When the mains fails, a server power supply has to run on stored energy: 550 W for 10 ms, starting at 395 V and ending no lower than 340 V. The store sits on a circuit board 1.6 mm thick, in a space 34 mm wide, 60 mm long and 31.3 mm high, with an insulated lid above. Two 1.3 mm holes, 10 mm apart, connect it at one end of that space, and its leads may stand out at most 1.5 mm below the board. Warm air flows past it. One goes into each of 100,000 units a year.

The energy needed is 550 × 0.01 = 5.5 J. From 470 µF at 395 V, that leaves √(395² − 2 × 5.5/0.00047) = 364 V. With 20% less capacitance it leaves about 356 V, still above 340 V.

An aluminium electrolytic rated 450 V and 105 °C is a bought part in a can 30 mm in diameter and 50 mm long. Standing up, it would be far too tall for 31.3 mm, so it lies flat. Its axis is 15.5 mm above the board, which puts its top at 30.5 mm and leaves 0.5 mm under the can.

The 1 mm wire leads leave the end of the can at 10 mm pitch, bend down 2.5 mm beyond it and stand out 1.2 mm below the board.

The model, in CadQuery:

```python
"""Bulk capacitor."""

import cadquery as cq

BOARD_T = 1.6
BULK_D = 30
BULK_LENGTH = 50
BULK_AXIS = 15.5
LEAD_D = 1
LEAD_OUT = 1.2
BULK_LEADS = [(-5, 2.5), (5, 2.5)]


def leads(places, top=1, diameter=LEAD_D):
    """Leads that pass down through the board, whose top is z = 0."""
    return (
        cq.Workplane("XY", origin=(0, 0, -BOARD_T - LEAD_OUT))
        .pushPoints(places)
        .circle(diameter / 2)
        .extrude(top + BOARD_T + LEAD_OUT)
    )


capacitor = (
    cq.Workplane("XZ", origin=(0, 0, BULK_AXIS))
    .circle(BULK_D / 2)
    .extrude(BULK_LENGTH)
    .edges("%CIRCLE")
    .fillet(1.5)
)
tabs = (
    cq.Workplane("XY", origin=(0, 0, BULK_AXIS))
    .pushPoints([(x, y / 2) for x, y in BULK_LEADS])
    .box(1.2, 4, 1)
)

result = capacitor.union(leads(BULK_LEADS, BULK_AXIS)).union(tabs)
```
